A vibrator shakes the pan that closes fresh concrete behind a robot. It stands on a 9.53 aluminium pad carried by two side members, which span the pan from wall to wall. Design the member.

Datum: the rear wall's inner face and the sole's upper face. The front wall's inner face is at 345.5. Each wall has a 9 mm bolt hole, at height 45.2 in the rear and 65.2 in the front; the walls are 4.76 thick. The pad's top is at 59.2, and it meets the member's side from 45 to 315. The sole flexes and must not be touched. From 308 on it slopes up, reaching 42 high at the front wall.

Each member takes 500 N, rotating at 50 Hz, 160 from the rear wall. It must last for years of shaking. 400 a year.

Constant shaking asks for low stress and no weld to the pan. The member is a 16 mm thick rib, milled from 6061-T6 bar, which welds to the pad and bolts to the walls.

It is 344.5 long, 1 less than the walls' nominal distance. Each end has an M8 thread 23 deep; at the rear, a 25 mm bolt through washer and wall reaches 18.6 into it.

The underside is 27 above the sole, and a 30 × 20 bevel clears the slope at the front. The top stands above the pad, rising from 71 to 82, so the rib is about 49 deep at the vibrator. There 500 N gives 43 N m, and 43,000 / 6,300 mm³ is 7 MPa. That leaves room for the weld's lower fatigue strength.

Milling brings both end faces square and to length, but the pan is folded, and its walls can stand some 0.5 closer or wider. A rib of the full 345.5 has no play for that: it jams, or its bolts pull the walls in and strain the pan. So this one ends 1 short of the front wall's nominal place, which leaves 0.5 of play even between the closest walls; slotted shims, up to 1.5 mm in all, fill the gap at the front wall before the bolts are tightened. The front bolt still reaches at least 17.1 into its thread.

The model, in FreeCAD:

```python
"""Pad rib. Spans the pan from wall to wall, clear of the sole, and stands as a rim above the pad.

Y runs to the front and Z up, from the robot's origin: the rear wall's inner face is at Y = -1195.24, the sole's upper face at Z = 114.76.
"""

import FreeCAD as App
import Part
from FreeCAD import Vector

T5 = 4.76
PITCH = {3: 0.5, 4: 0.7, 5: 0.8, 6: 1, 8: 1.25, 10: 1.5, 12: 1.75, 16: 2}
PAN_Y = (-1200, -845)
PAN_NOSE = (-885, 155)
PAN_LIP = 200
PAN_T = T5
PAN_WALLS, PAN_BOLTS_Z = (PAN_Y[0] + PAN_T, PAN_Y[1] - PAN_T), (160, 180)
RIB_T = 16
RIB_Z = (142, 186)
RIB_TAP = 23
RIB_GAP = 1  # at the front wall, filled with slotted shims: the folded pan's walls stand up to 0.5 closer or wider
PAD_TOP = 174
X = Vector(1, 0, 0)
Y = Vector(0, 1, 0)


def rounded(shape, y, z, radius):
    """Fillets the edge along X that passes through (y, z)."""
    edges = [e for e in shape.Edges if (e.CenterOfMass - Vector(0, y, z)).Length < 0.01]
    return shape.makeFillet(radius, edges)


def tapped(d, depth, point, way):
    """A blind thread; its core hole runs three pitches deeper and ends in the drill's point."""
    core, end = round(d - PITCH[d] + 0.01, 1), depth + 3 * PITCH[d]
    thread = Part.makeCylinder(d / 2, depth, point, way)
    drill = Part.makeCylinder(core / 2, end - depth, point + way * depth, way)
    tip = Part.makeCone(core / 2, 0, 0.3 * core, point + way * end, way)
    return thread.multiFuse([drill, tip]).removeSplitter()


(back, wall), (under, top) = PAN_WALLS, RIB_Z
front = wall - RIB_GAP
corners = [
    (back, PAD_TOP),
    (back, under),
    (front - 30, under),
    (front, PAN_NOSE[1] + 7),
    (front, PAN_LIP - 3),
    (back + 20, top),
]
points = [Vector(-RIB_T / 2, y, z) for y, z in corners]
part = Part.Face(Part.makePolygon(points + points[:1])).extrude(X * RIB_T)
part = rounded(part, front - 30, under, 12)
part = rounded(part, back + 20, top, 6)
for y, z, way in zip((back, front), PAN_BOLTS_Z, (Y, Y * -1)):
    part = part.cut(tapped(8, RIB_TAP, Vector(0, y, z), way))

result = part.removeSplitter()
Part.show(result)
```
